- Double-acting piston for a 20 mm hard-anodised bore, up to 10 bar from either side.
- Rod: a 9.95 mm shoulder meets the front face; a 7.05 mm spigot passes through, and its end is spread by 1 mm all round at the rear.
- Carries a seal, 20 × 14 × 2.2 mm, and a slit, flexible ring magnet, 19 × 13 × 3 mm, that switches outside the bore must sense.
- Each side carries a rubber bumper, 18 mm across and 3 mm thick, with an inner lip of 11 mm bore and 0.8 mm thickness at its back. It must stay on by itself and have at least 1.1 mm to squeeze.
- Separate guides hold the slide; the piston may stray 0.11 mm off centre.
- 16 mm of length in all, bumpers included.
- One per cylinder, 20,000 a year.

Aluminium lets the magnet's field through and keeps the moving mass down. I turn the piston from 6061-T6 bar, with lands, grooves and bore in one chucking so that the seal runs true to the rod.

The body is 19.7 mm across and 10 mm long. That leaves 0.15 mm all round, more than the 0.11 mm it can stray, so only the seal touches the bore. The magnet has a 3.15 mm groove and the seal a 2.65 mm one.

A 12 mm hub stands 1.6 mm high on each face. Behind its head an 11 mm neck, 0.9 mm wide, holds the bumper's lip. The 3 mm bumper then stands 1.4 mm proud, enough for its 1.1 mm squeeze before metal meets metal.

The 7 mm bore runs the full 13.2 mm, for a long press fit, and opens in a 1 mm countersink at the rear for the spread end of the rod.

The part in CadQuery (millimetres):

```python
"""Piston."""

import cadquery as cq

BORE = 20
BREAK = 0.3
PISTON_D, PISTON_L, PISTON_LAND = BORE - 0.3, 10, 1.5  # the guides' play lets it stray 0.11, so only its seal touches the bore
HUB_D, HUB_HEAD, HUB_NECK_D, HUB_NECK = 12, 0.7, 11, 0.9
MAGNET_ID = 13
MAGNET_SLOT = 3.15
PISTON_SEAL_ID = 14
PISTON_SEAL_SLOT = 2.65
SPIGOT = 7
RIVET_H = 1
HUB_L = HUB_HEAD + HUB_NECK
PISTON_ALL = PISTON_L + 2 * HUB_L
MAGNET_AT = HUB_L + PISTON_LAND
PISTON_SEAL_AT = MAGNET_AT + MAGNET_SLOT + PISTON_LAND


def groove(root, outside, at, width):
    """An outside groove on a piece that is turned about z."""
    return cq.Workplane("XY", origin=(0, 0, at)).circle(outside / 2 + 1).circle(root / 2).extrude(width)


hub = cq.Workplane("XY").circle(HUB_D / 2).extrude(PISTON_ALL).edges("%CIRCLE").chamfer(BREAK)
piston = (
    cq.Workplane("XY", origin=(0, 0, HUB_L))
    .circle(PISTON_D / 2)
    .extrude(PISTON_L)
    .edges("%CIRCLE")
    .chamfer(BREAK)
    .union(hub)
)
for at in (HUB_HEAD, HUB_L + PISTON_L):  # the bumpers snap in behind the hubs' heads
    piston = piston.cut(groove(HUB_NECK_D, HUB_D, at, HUB_NECK))
piston = piston.cut(groove(MAGNET_ID, PISTON_D, MAGNET_AT, MAGNET_SLOT))
piston = piston.cut(groove(PISTON_SEAL_ID, PISTON_D, PISTON_SEAL_AT, PISTON_SEAL_SLOT))
piston = piston.cut(cq.Workplane("XY").circle(SPIGOT / 2).extrude(PISTON_ALL))
piston = piston.faces("<Z").edges(cq.selectors.RadiusNthSelector(0)).chamfer(BREAK)
piston = piston.faces(">Z").edges(cq.selectors.RadiusNthSelector(0)).chamfer(RIVET_H)

result = piston
```
